This is the pivot of a contact arm, one for each of the breaker's three poles, 1,200 a year.

Measure from the pole's middle plane. A bracket has two ears 3 thick, 45 over their outer faces. Between them swings the arm, a mild steel channel 38.4 over its cheeks, which are also 3 thick. Ears and cheeks are reamed to 6. The arm turns 16° at each operation, greased. Inside it, three copper contacts carry 600 A AC, and their slots, 7.2 wide, stop against the pin with about 50 N in all.

During a fault the pin takes about 1 kN across, for half a cycle. It goes in sideways through a 7 mm hole in the moulding's wall. The inside of that wall is 39 from the middle plane, and the front is open.

A head wide enough to hold would not pass the 7 mm hole. So the pin is plain, with a groove for an E-clip near each end, and the clips go on from the open front.

The arm is a steel channel round the copper, and a steel pin across its open side would close a magnetic ring round 600 A. Stainless 303 avoids that and still machines well.

The pin is ground to 5.94 for the 6 holes and is 50.3 long, so its ends stand about 25 from the middle, well inside the wall. The grooves are 5 in diameter and leave 0.4 of float at each ear. In a fault each end takes 500 N over the 3.3 from mid-ear to mid-cheek. That is 1.65 N m, or 80 MPa.

The model, in CadQuery:

```python
"""Hinge pin, along z. z = 0 is the outer face of one ear; the pole's middle plane is at z = -22.5."""

import cadquery as cq

PLAY = 0.06
HINGE_W = 45
CLIP, PIN_END = {5: (4, 9, 0.7), 6: (5, 11, 0.7), 8: (6, 12, 0.7)}, 1.5
PIN_FLOAT = 0.4  # between each clip and the bent or welded piece that its pin passes through

d = 6
grip = HINGE_W

groove, _, thick = CLIP[d]
neck = thick + 0.05
end = PIN_FLOAT + neck + PIN_END

part = (
    cq.Workplane("XY", origin=(0, 0, -grip - end))
    .circle((d - PLAY) / 2)
    .extrude(grip + 2 * end)
    .edges("%CIRCLE")
    .chamfer(0.4)
)
for start in (PIN_FLOAT, -grip - PIN_FLOAT - neck):
    ring = cq.Workplane("XY", origin=(0, 0, start)).circle(d / 2).circle(groove / 2).extrude(neck)
    part = part.cut(ring)

result = part
```
